This pin is the hinge of a sprung wheel arm on an indoor serving robot, and lets the arm swing 5 degrees down and 7 up. Measured inward from the outer face of a fork, the fork's two cheeks lie at 0 to 4 and 30.5 to 34.5 mm with reaming of 10 mm, and the arm's two polymer bushes, bored 10.04 mm, lie at 4.25 to 14.25 and 20.25 to 30.25 mm. At full bump one cheek presses on the pin with up to 1.5 kN; floors are mopped, the pin must come out from the outer side for service, and 6,000 are needed a year.

The bending is worst between a cheek's middle and the bush beside it: 1.5 kN x 7.25 mm = 10.9 N m. On a 9.96 mm shank with a section modulus of 97 mm³ that is about 112 MPa, which stainless 303 bears. It also resists mop water without plating, so the turned diameter is the fit: 0.04 mm of play in the cheeks and 0.08 in the bushes.

The pin is turned from bar in one chucking and parted off. A 14 mm head, 2.5 thick, stops it at the outer cheek. At the other end a groove, 8 mm in diameter and 1.05 wide, takes a standard DIN 6799 clip, so one clip frees the pin. The groove starts 34.8 mm under the head, which leaves 0.3 mm of end play over the fork. It lies outside the cheeks, where there is no bending. A 0.8 mm chamfer on the nose finds the bushes.

The model, in FreeCAD:

```python
"""Pivot pin. The head bears on z = 0; the groove takes a DIN 6799 clip."""

import FreeCAD as App
import Part
from FreeCAD import Vector

PIVOT_D = 10
FORK_WIDTH = 34.5
PIN_PLAY, PIN_HEAD, PIN_GROOVE, PIN_TAIL, PIN_NOSE = 0.04, (14, 2.5), (8, 1.05), 2.5, 0.8
PIN_GRIP = FORK_WIDTH + 0.3

radius, tail = (PIVOT_D - PIN_PLAY) / 2, -PIN_GRIP - PIN_GROOVE[1]
points = [(0, PIN_HEAD[1]), (0, tail - PIN_TAIL), (radius - PIN_NOSE, tail - PIN_TAIL),
          (radius, tail - PIN_TAIL + PIN_NOSE), (radius, tail), (PIN_GROOVE[0] / 2, tail),
          (PIN_GROOVE[0] / 2, -PIN_GRIP), (radius, -PIN_GRIP), (radius, 0), (PIN_HEAD[0] / 2, 0), (PIN_HEAD[0] / 2, PIN_HEAD[1])]
profile = Part.Face(Part.makePolygon([Vector(x, 0, z) for x, z in points + points[:1]]))
pin = profile.revolve(Vector(0, 0, 0), Vector(0, 0, 1), 360)

result = pin
Part.show(result)
```
